- Carries the idle pulley at the end of a belt-driven linear module.
- Datum: end face of the module's body, 45 mm wide and 55 high; heights are from its back.
- Body: two M5 threads 15 mm each side of centre at height 7; two reamed holes for 4 mm dowels, 17 mm each side at height 34.
- Pulley: axis at height 43, 21 mm wide, flanges 27 mm across. The belt round it measures 26.6 mm. The lower strand enters the body; the upper one runs just over the body's front, up to height 56.3.
- Bearings: 15 × 28 × 7 mm, outer faces 38.7 mm apart.
- Bearing covers: 45.8 mm across, 3 mm thick, four M3 screws on a 36 mm circle, flush with the body's flanks.
- A soft bumper fastens with one M3 screw at height 64, facing the body.
- Belt pull: up to 220 N a strand, 440 N on the shaft.
- 300 a year.

Both bearings must line up, so one straight 28.01 mm bore runs through the whole width and is cut in one pass. The same bore houses the pulley: the belt clears it by 0.7 mm all round and the flanges by 0.5 mm.

Each flank has a 46 mm recess, 3 mm deep, for a cover. That recess sets the outline. With the axis 30 mm from the body, 2 mm of wall past the recess gives a length of 55 mm, and the same at the top gives a height of 68 mm.

A window 26 × 31 mm lets both strands through to the body. Dowels pressed 6 mm deep fix the position. Two M5 screws, counterbored from the outer end to leave 33 mm of grip, hold the housing. The belt's pull presses it against the body. The lower outer corner has a 20 mm bevel.

At 300 a year I mill it from solid 6061 and need no casting tool.

CAD program (build123d, mm):

```python
"""Return housing."""

import math
from build123d import *

MODULE_WIDTH = 45
SIDE = MODULE_WIDTH / 2
PORT_Y = 15
PORT_Z = 7
DOWEL_Y = 17
DOWEL_Z = 34
DOWEL_LENGTH = 12
DOWEL_PRESS = 3.98
DOWEL_PILOT = 3.9
PULLEY_WIDTH = 21
AXIS_X, AXIS_Z = 30, 43
BEARING_WIDTH = 7
SEAT_D = 28.01
END_FLOAT = 0.3
FLANGE_WIDTH = 1.85
BEARING_Y = PULLEY_WIDTH / 2 + FLANGE_WIDTH
RECESS_Y = BEARING_Y + BEARING_WIDTH + END_FLOAT / 2
HOUSING_LENGTH = 55
HOUSING_HEIGHT = 68
HOUSING_BEVEL = 20
HOUSING_GRIP = 33
RECESS_D = 46
COVER_PCD = 36
COVER_T = SIDE - RECESS_Y
COVER_HOLES = [(COVER_PCD / 2 * math.cos(a), COVER_PCD / 2 * math.sin(a)) for a in map(math.radians, range(45, 360, 90))]
WINDOW, WINDOW_R, WINDOW_DEPTH = (26, 31), 4.5, 28
RETURN_OUTLINE = [(0, 0), (0, HOUSING_HEIGHT), (-HOUSING_LENGTH, HOUSING_HEIGHT, 6), (-HOUSING_LENGTH, HOUSING_BEVEL, 4),
                  (HOUSING_BEVEL - HOUSING_LENGTH, 0, 4)]
BUMPER_Z = 64
PITCH = {3: 0.5, 4: 0.7, 5: 0.8, 6: 1, 8: 1.25}
CLEARANCE = {3: 3.4, 4: 4.5, 5: 5.5, 6: 6.6, 8: 9}
COUNTERBORE = 10
LEAD_IN = 0.3
SMALL_THREAD = 8.5
COVER_THREAD = 8
COVER_DRILL = 12
X = Vector(1, 0, 0)
Y = Vector(0, 1, 0)
BELOW = (Align.CENTER, Align.CENTER, Align.MAX)
CUT = Mode.SUBTRACT


def corners(width, height, centre=(0, 0)):
    return [(centre[0] + i * width / 2, centre[1] + j * height / 2) for i, j in ((1, 1), (-1, 1), (-1, -1), (1, -1))]


def outline(points):
    """A sketch through (x, y) or (x, y, corner radius)."""
    with BuildSketch() as sketch:
        Polygon(*(p[:2] for p in points), align=None)
        for x, y, radius in (p for p in points if len(p) == 3):
            fillet(sketch.vertices().sort_by_distance((x, y, 0))[0], radius)
    return sketch.sketch


def facing(normal, points):
    return Locations(*(Plane(origin=p, z_dir=normal).location for p in points))


def drill(d, depth):
    Cylinder(d / 2, depth, align=BELOW, mode=CUT)


def tap(d, depth, drilled=None):
    drill(d, depth)
    drill(d - PITCH[d], drilled or depth + 3 * PITCH[d])


def lead_in(d):
    Cone(d / 2, d / 2 + LEAD_IN, LEAD_IN, align=BELOW, mode=CUT)


shape = RETURN_OUTLINE

with BuildPart() as part:
    extrude(Plane.XZ * outline(shape), SIDE, both=True)
    with facing(Y, [(-AXIS_X, 0, AXIS_Z)]):
        Hole(SEAT_D / 2)
    for side in (-1, 1):
        with facing(Y * side, [(-AXIS_X, side * SIDE, AXIS_Z)]):
            drill(RECESS_D, COVER_T)
        with facing(Y * side, [(-AXIS_X, side * RECESS_Y, AXIS_Z)]):
            lead_in(SEAT_D)
        with facing(Y * side, [(x - AXIS_X, side * RECESS_Y, AXIS_Z + z) for x, z in COVER_HOLES]):
            tap(3, COVER_THREAD, COVER_DRILL)
    extrude(Plane.YZ * outline([(*p, WINDOW_R) for p in corners(*WINDOW, (0, AXIS_Z))]), -WINDOW_DEPTH, mode=CUT)
    with facing(X, [(0, y, DOWEL_Z) for y in (-DOWEL_Y, DOWEL_Y)]):
        drill(DOWEL_PRESS, DOWEL_LENGTH / 2)
        drill(DOWEL_PILOT, DOWEL_LENGTH / 2 + 1)
    with facing(X, [(0, 0, BUMPER_Z)]):
        tap(3, SMALL_THREAD)
    with facing(-X, [(-HOUSING_LENGTH, y, PORT_Z) for y in (-PORT_Y, PORT_Y)]):
        drill(CLEARANCE[5], HOUSING_LENGTH)
        drill(COUNTERBORE, HOUSING_LENGTH - HOUSING_GRIP)

result = part.part
```
